This drum carries and drives a wide track belt on a field robot. A servo stands still inside it. Positions are along the axle from the drum's inner end.

- Belt: T10, 40 teeth round the drum, 186 mm wide, from -22 to 164 mm. Pull up to 377 N, which is 24 N m.
- Inner hub: a disc 112.6 mm across at 0 to 4 mm, with five M4 screws on a 102 mm circle that come through it and reach 8 mm further.
- Servo: from 14 to 140 mm, corners 36 mm from the axis.
- Outer sleeve: a flange 64 mm across at 149 to 154 mm, with four M4 threads on a 54 mm circle. Its 43.5 mm neck goes on outward.
- A fixed ring, 84 mm across with a 64 mm bore, begins at 161 mm. The tips of its three screws, on a 73 mm circle, stand 0.4 mm out of it toward the drum.
- The outer bearing can shift 0.7 mm either way.
- Eight a year; no tooling; low mass matters.

Forty belt grooves on a thin shell with a wall at one end would be slow to machine, and eight a year pay for no mould. Nylon powder printing makes the drum in one piece with its teeth, and the bearing's 0.7 mm of shift forgives the scatter in its length.

The shell is 162 mm long, 125.3 mm outside and 113 mm inside. That leaves 2.7 mm under each groove and 6.2 mm between grooves, which act as ribs.

At the inner end the hub's disc drops into the bore and centres it. Five bosses behind it hold threaded inserts, since screws would wear out threads in nylon. At 24 N m each sees 24 / 0.051 / 5 = 94 N. The bosses stay 8 mm clear of the servo's corners.

The outer wall is 5 mm thick and bolts to the sleeve's flange. It is set 3 mm back from the rim, so the fixed ring has 2 mm of air and its screw tips 1.6 mm; if the drum comes out 0.7 mm long, 0.9 mm is left at the tips. The wall's own screws have button heads, 2.2 mm high and 7.6 mm across, which turn inside the ring's bore with 1.2 mm to spare.

The model, in CadQuery:

```python
"""Drum."""

import math
import cadquery as cq


def circle(radius, count, start=0):
    return [(radius * math.cos(a), radius * math.sin(a)) for a in (math.radians(start + k * 360 / count) for k in range(count))]


def pitch_radius(teeth):
    return teeth * BELT_PITCH / (2 * math.pi)


CLEAR = {2: 2.4, 2.5: 2.9, 3: 3.4, 4: 4.5, 5: 5.5, 6: 6.6}
BELT_PITCH = 10
BELT_LAND = 1
GROOVE_R, GROOVE_DEPTH, GROOVE_FLANK = 2.1, 3.5, 25  # T10 groove with a round bottom
MAIN_BELT = (40, 40, 1360)
SHOULDER_6808 = 43.5
HUB_T = 4
HUB_CIRCLE = 51
HUB_HOLES = circle(HUB_CIRCLE, 5)
DRUM_BORE, DRUM_L, DRUM_WEB_AT, DRUM_WEB, DRUM_BOSS, INSERT = 113, 162, 154, 5, (11, 15), (5, 4, 8)
SLEEVE_HOLES = circle(27, 4, 45)


def level(z):
    return cq.Workplane("XY", origin=(0, 0, z))


def pulley_groove(teeth):
    """The groove that faces +x on a T10 pulley."""
    centre, flank = pitch_radius(teeth) - BELT_LAND - GROOVE_DEPTH + GROOVE_R, math.radians(GROOVE_FLANK)
    root = (centre - GROOVE_R * math.sin(flank), GROOVE_R * math.cos(flank))
    mouth = (root[0] + GROOVE_DEPTH, root[1] + GROOVE_DEPTH * math.tan(flank))
    return mouth, root, (centre - GROOVE_R, 0)


def pulley_grooves(teeth, length):
    mouth, root, bottom = pulley_groove(teeth)
    groove = (
        cq.Workplane("XY")
        .moveTo(*mouth)
        .lineTo(*root)
        .threePointArc(bottom, (root[0], -root[1]))
        .lineTo(mouth[0], -mouth[1])
        .close()
        .extrude(length)
        .val()
    )
    return cq.Workplane("XY").polarArray(0, 0, 360, teeth).eachpoint(lambda loc: groove.moved(loc), True)


bosses = (
    level(HUB_T)
    .polarArray(HUB_CIRCLE, 0, 360, len(HUB_HOLES))
    .box(DRUM_BOSS[0] + 2, DRUM_BOSS[0], DRUM_BOSS[1], centered=(True, True, False))
    .edges("|Z")
    .fillet(2)
)

drum = (
    cq.Workplane("XY")
    .circle(pitch_radius(MAIN_BELT[0]) - BELT_LAND)
    .extrude(DRUM_L)
    .cut(pulley_grooves(MAIN_BELT[0], DRUM_L))
    .copyWorkplane(level(0))
    .circle(DRUM_BORE / 2)
    .cutBlind(DRUM_WEB_AT)
    .copyWorkplane(level(DRUM_L))
    .circle(DRUM_BORE / 2)
    .cutBlind(-(DRUM_L - DRUM_WEB_AT - DRUM_WEB))
    .union(bosses)
    .copyWorkplane(level(HUB_T))
    .pushPoints(HUB_HOLES)
    .circle(INSERT[0] / 2)
    .cutBlind(INSERT[2] + 3)
    .copyWorkplane(level(DRUM_L))
    .circle((SHOULDER_6808 + 0.3) / 2)
    .cutBlind(-DRUM_L)
    .copyWorkplane(level(DRUM_WEB_AT + DRUM_WEB))
    .pushPoints(SLEEVE_HOLES)
    .circle(CLEAR[4] / 2)
    .cutBlind(-DRUM_WEB)
)

result = drum
```
